The lift cylinder of a gripper tool stands beside the column that it moves, and this part links the two. The rod's axis is parallel to the column, 41 mm from its face. It ends in a floating coupling, 31 mm across, with an M10 × 1.25 stud that points down and is 14 mm long; a 5 mm lock nut goes on it. The column's face is 80 mm wide, with two T-slots 40 mm apart that take M6 nuts anywhere along them. The cylinder can push down with 754 N and pull up with 633 N. We build twelve a year.

The load acts 41 mm off the column, so I choose a solid angle: a ledge for the stud and a leg 46 mm high against the column, both 8 mm thick and 60 mm wide. It is milled from 6061. Bent sheet of that thickness would need a large inside radius, just where the screw heads sit.

At the ledge's root, 754 N × 33 mm on a 60 × 8 section gives 39 MPa. The inside corner is sharp and raises that locally, but even three times as much stays under half the yield.

Four M6 screws hold the leg, two in each slot, in rows 28 mm apart. Pushing down, the upper pair carries about 340 N each.

The ledge is tapped for the stud. Its 8 mm and the 5 mm nut use 13 of the stud's 14 mm. The ledge's outer corners are bevelled and rounded.

The model, in CadQuery:

```python
"""Rod bracket."""

import cadquery as cq

CLEAR = {3: 3.4, 4: 4.5, 5: 5.5, 6: 6.6, 8: 9, 10: 11, 14: 14.5, 25: 25.5, 32: 32.5}
CELL = 40
COLUMN_U = 61
COUPLING_STUD = 10
BRACKET_T, BRACKET_W, BRACKET_TOP, BRACKET_LEDGE, BRACKET_NOSE, BRACKET_BEVEL, BRACKET_R = 8, 60, -459, -505, 20, 15, 8
BRACKET_SCREWS = [(y, z) for y in (-CELL / 2, CELL / 2) for z in (-468, -496)]


def twofold(half):
    """The corners of a shape that is symmetric about its x axis, from those of its upper half."""
    return [*half, *[(x, -y) for x, y in half[::-1]]]


BRACKET_REACH = COLUMN_U - CELL / 2
BRACKET_OUTLINE = twofold([(0, BRACKET_W / 2), (BRACKET_BEVEL - BRACKET_REACH - BRACKET_NOSE, BRACKET_W / 2),
                           (-BRACKET_REACH - BRACKET_NOSE, BRACKET_W / 2 - BRACKET_BEVEL)])

plate = (
    cq.Workplane("XY")
    .polyline(BRACKET_OUTLINE)
    .close()
    .extrude(-BRACKET_T)
    .edges("|Z and (not >X)")
    .fillet(2 * BRACKET_R)
)

upright = (
    cq.Workplane("XY", origin=(-BRACKET_T / 2, 0, 0))
    .box(BRACKET_T, BRACKET_W, BRACKET_TOP - BRACKET_LEDGE, centered=(True, True, False))
    .edges("|X and >Z")
    .fillet(BRACKET_R)
)

bracket = (
    plate.union(upright)
    .copyWorkplane(cq.Workplane("XY"))
    .pushPoints([(-BRACKET_REACH, 0)])
    .hole(COUPLING_STUD)
    .copyWorkplane(cq.Workplane("YZ"))
    .pushPoints([(y, z - BRACKET_LEDGE) for y, z in BRACKET_SCREWS])
    .hole(CLEAR[6])
)

result = bracket
```
